Wanted: the ring round an underwater thruster's propeller, 80 a year.

1. The propeller is 228 mm across and thrusts equally both ways at 1,300 rpm. Its blades lie between 55 and 86 mm from the ring's tail face, and must run about 2 mm clear.
2. Two cast stays, one above and one below the shaft, reach the tail mouth and are shaped to fit it. Each has four M3 × 20 screws, which point forward from heads that bear 5 mm behind the tail face: 10 mm either side of the upright at 130 mm above or below the axis, and 23 mm either side at 128 mm.
3. A guard can be screwed to either mouth with six M4 screws, 129 mm from the axis, evenly spaced, the first one level.
4. Up to half of the 300 N thrust acts on the ring.
5. Foam lies 144.5 mm above the axis. The base plate's top face lies 135 mm below it, with a notch for the ring that reaches 27.8 mm outboard of the shaft. At the bow there is also a floor panel, 132 mm below the axis, whose edge comes within 114.5 mm of the ring's tail face.
6. Sea water and silt; a stray blade must not be wrecked by a touch.

Thrust both ways means two inlets, so both mouths flare alike, from the 232 mm throat to 269 mm over 26 mm of length. The throat leaves 2 mm round the blades. At 275 mm outside and 114 mm long, the ring stays 7 mm under the foam. Below, it has too little room: its rim dips 2.5 mm into the base plate's notch and clears the outboard edge by only 0.3 mm, and the bow's floor panel by 0.5 mm, less than cast stays can vary. So the base plate's designer is asked to cut the notch 5 mm wider outboard, which leaves 1.4 mm, and the floor panel's designer to set its edge 1 mm further forward, which leaves 1.5 mm. The ring is drawn for both, and isn't fitted until they are cut.

Acetal is softer than a metal blade, doesn't corrode, and weighs little in water. The ring is turned from tube. Its outside is waisted to 250 mm, which leaves 9 mm of wall at the throat.

The guard's threads sit further in than the thin lip. So the lathe leaves a ring in each mouth, 248 mm inside, and the mill cuts it away except for six lugs, 12 mm wide. The lugs run down into the flare, which supports them. None stands at the top or bottom, where the stays go.

The M3 threads start 8.8 mm below the tail face, where the flare has thickened. Eight of them share 150 N, 19 N each.

The part in CadQuery (millimetres):

```python
"""Duct. z runs forward along the shaft and y is up; the tail face lies at z = 160."""

from math import cos, radians, sin
import cadquery as cq

PROP_D = 228
DUCT_Z, DUCT_D, LUG_R = (160, 274), 275, 129
PAD_SCREWS = [(x, way * z) for way in (1, -1) for x, z in ((-23, 128), (-10, 130), (10, 130), (23, 128))]
PITCH = {2.5: 0.45, 3: 0.5, 4: 0.7, 5: 0.8, 6: 1, 8: 1.25, 12: 1.75, 16: 2}
X = cq.Vector(1, 0, 0)
Z = cq.Vector(0, 0, 1)


def polar(r, angle, z=0):
    return cq.Vector(r * cos(radians(angle)), r * sin(radians(angle)), z)


def around(count, first=0):
    return [first + 360 * k / count for k in range(count)]


def on(point, normal, x_dir=None):
    """A place on a face; its z points out of the face."""
    return cq.Location(cq.Plane(point, x_dir, normal))


def radial(d, z, angles):
    return [on(polar(d / 2, a, z), polar(1, a), Z) for a in angles]


def circle_of(pcd, z, angles, way=1):
    return [on(polar(pcd / 2, a, z), Z * way, polar(1, a)) for a in angles]


def outline(points):
    """A sketch through the corners (u, v) or (u, v, corner radius)."""
    corners = [p[:2] for p in points]
    sketch = cq.Sketch().polygon([*corners, corners[0]])
    for u, v, r in (p for p in points if len(p) == 3):
        sketch.reset().vertices(cq.selectors.NearestToPointSelector((u, v, 0))).fillet(r)
    return sketch.reset()


def turned(points):
    """Revolves the corners (diameter, z) or (diameter, z, corner radius) about z."""
    profile = outline([(p[0] / 2, *p[1:]) for p in points])
    return cq.Workplane("XZ").placeSketch(profile).revolve(360, (0, 0, 0), (0, 1, 0))


def holes(places, profile):
    tool = turned([(d, -z) for d, z in profile]).val()
    return cq.Compound.makeCompound([tool.moved(place) for place in places])


def drilled(places, d, depth):
    return holes(places, [(0, -1), (d, -1), (d, depth), (0, depth + 0.3 * d)])


def tapped(places, m, depth):
    """Blind threads; the core hole runs three pitches deeper."""
    core, end = m - PITCH[m], depth + 3 * PITCH[m]
    return holes(places, [(0, -1), (m, -1), (m, depth), (core, depth), (core, end), (0, end + 0.3 * core)])


DUCT_LIP, DUCT_THROAT, DUCT_FLARE = DUCT_D - 6, PROP_D + 4, 26
DUCT_WAIST = [(DUCT_D, DUCT_Z[1] - 5), (250, DUCT_Z[1] - DUCT_FLARE, 40), (250, DUCT_Z[0] + 29, 8), (DUCT_D - 9, DUCT_Z[0] + 24), (DUCT_D - 9, DUCT_Z[0] + 18, 3.5), (DUCT_D, DUCT_Z[0] + 16)]
DUCT_SKIN = [(DUCT_D - 1.5, DUCT_Z[0]), (DUCT_D, DUCT_Z[0] + 0.75), *DUCT_WAIST[::-1], (DUCT_D, DUCT_Z[1] - 0.75), (DUCT_D - 1.5, DUCT_Z[1])]
DUCT_BORE = [(DUCT_THROAT, DUCT_Z[1] - DUCT_FLARE, 40), (DUCT_THROAT, DUCT_Z[0] + DUCT_FLARE, 40)]
FLARE_SLOPE = (DUCT_LIP - DUCT_THROAT) / 2 / DUCT_FLARE
LUG_COUNT, LUG_D, LUG_W, LUG_ROUND = 6, 248, 12, 3
LUG_H = (DUCT_LIP - LUG_D) / 2 / FLARE_SLOPE  # a guard's lugs are what is left of a ring in each mouth, so they run down to the flare
LUG_RING_H = LUG_H + 0.3  # the cutter runs out above the ring's foot
RINGED_DUCT = [(LUG_D, DUCT_Z[0]), *DUCT_SKIN, (LUG_D, DUCT_Z[1]), (LUG_D, DUCT_Z[1] - LUG_RING_H), *DUCT_BORE, (LUG_D, DUCT_Z[0] + LUG_RING_H)]
MOUTHS = [on((0, 0, z), Z * out, X) for z, out in zip(DUCT_Z, (-1, 1))]
PAD_SPOT_D, PAD_SPOT_DEPTH = 3.5, 8.8  # spot faces for the stays' screws


def duct_bay():
    """The room between two lugs; the origin is the middle of the mouth."""
    half = 180 / LUG_COUNT
    corner = polar(LUG_W / 2 / sin(radians(half)), half)
    wedge = (
        cq.Workplane("XY")
        .polyline([corner, corner + polar(2 * DUCT_D, 0), corner + polar(2 * DUCT_D, 2 * half)])
        .close()
        .extrude(2 * LUG_H, both=True)
    )
    return (
        turned([(0, 5), (DUCT_LIP + 10 * FLARE_SLOPE, 5), (LUG_D - FLARE_SLOPE, -LUG_H - 0.5), (0, -LUG_H - 0.5)])
        .intersect(wedge)
        .edges()
        .filter(lambda edge: edge.geomType() not in ("LINE", "CIRCLE"))
        .fillet(LUG_ROUND)
        .val()
    )


bay = duct_bay()
bays = [bay.moved(mouth * cq.Location((0, 0, 0), (0, 0, 1), turn)) for mouth in MOUTHS for turn in around(LUG_COUNT)]
lug_screws = [mouth * spot for mouth in MOUTHS for spot in circle_of(2 * LUG_R, 0, around(LUG_COUNT))]
seats = [on((x, y, DUCT_Z[0] + PAD_SPOT_DEPTH), -Z) for x, y in PAD_SCREWS]

result = (
    turned(RINGED_DUCT)
    .cut(cq.Compound.makeCompound(bays))
    .cut(tapped(lug_screws, 4, 8))
    .cut(holes(seats, [(0, -PAD_SPOT_DEPTH), (PAD_SPOT_D, -PAD_SPOT_DEPTH), (PAD_SPOT_D, 0), (0, 0)]))
    .cut(tapped(seats, 3, 7.2))
    .cut(drilled(radial(DUCT_D - 9, DUCT_Z[0] + 22, around(6)), 3, 3))
)
```
